Setting a laboratory pipette should give ten clicks a turn, and the setting must not drift afterwards; this part does both, without lubricant. It acts on a 12 mm acetal wheel with ten notches, each 0.3 mm deep and cut to a 3 mm radius, one every 36°; measured from the wheel's axis, a fixed 1.5 mm steel pin stands 9.8 mm behind, and two fixed pillars about 2.2 mm thick stand 6.9 mm behind and 6.6 mm to either side, and these may hold it. The room is 3.9 mm high and reaches 8.6 mm to either side of the axis and 10.3 mm behind it, with a recess 10 mm wide going on to 15 mm behind; 100,000 are needed a year.

It needs a springy part that rubs dry on the wheel, so I mould it in acetal, in one piece with its mounting. Acetal on acetal can squeak and wear, so its life is to be tested.

Two curved arms, 1.15 mm thick and 3.6 mm wide, reach round the wheel from the pin. Their bumps sit 72° either side of the front, which is two notch spacings, so both drop in together and their sideways pushes cancel.

The free bumps stand 5.5 mm from the axis and the notch floors 5.7 mm. That leaves 0.2 mm of preload in a notch and 0.5 mm of bend on a crest. Treated as a quarter ring, the arm then strains 2 x 0.5 x 1.15 / (π x 6.83²) = 0.8 %, which acetal stands.

A 1.6 mm eye fits the pin, and a foot 14.8 mm long lies 0.2 mm behind the two pillars, so the spring can hardly follow the wheel round. The gate is at the eye, so no weld line falls in an arm.

The model, in OpenSCAD:

```openscad
// Click spring. Two curved arms, each with a bump that lies in a notch of the wheel. Its foot bears on the two fixed pillars.

$fn = 96;

PLAY = 0.2;
BAY_R = 10.2;
MODULE = 0.7;
RING_GEAR = 20;  // teeth
PINION = 8;  // teeth
AXLE_D = 1.5;
EYE_R = 2.2;
PILLAR_Y = 6.6;
PEG_D = 1.6;
STAR_R = 6;
CLICK_DEEP = 0.3;
CLICK_PRELOAD = 0.2;
ARM_R = 6.25;
ARM_T = 1.15;
ARM_W = 3.6;
BUMP_R = 0.9;
BUMP_ANGLE = 72;
FOOT_T = 1.6;
AXLE_X = -MODULE * (RING_GEAR + PINION) / 2;

open_angle = BUMP_ANGLE - 8;

function polar(r, angle) = [r * cos(angle), r * sin(angle)];

module eye() {
    hull()
        for (side = [-1, 1])
            translate([side * EYE_R / 2, 0])
                circle(AXLE_D / 2 + ARM_T);
}

module foot() {
    translate([0, -PILLAR_Y - PEG_D / 2])
        square([FOOT_T, 2 * PILLAR_Y + PEG_D]);
}

module arms() {
    difference() {
        union() {
            circle(ARM_R + ARM_T);
            translate([AXLE_X, 0]) {
                eye();
                foot();
            }
        }
        circle(ARM_R);
        polygon([[0, 0], polar(2 * BAY_R, -open_angle), polar(2 * BAY_R, open_angle)]);
    }
}

module bumps() {
    for (side = [1, -1])
        translate(polar(STAR_R - CLICK_DEEP - CLICK_PRELOAD + BUMP_R, side * BUMP_ANGLE))
            circle(BUMP_R);
}

module spring() {
    linear_extrude(height = ARM_W)
        difference() {
            union() {
                arms();
                bumps();
            }
            translate([AXLE_X, 0])
                circle((AXLE_D + PLAY / 2) / 2);
        }
}

spring();
```
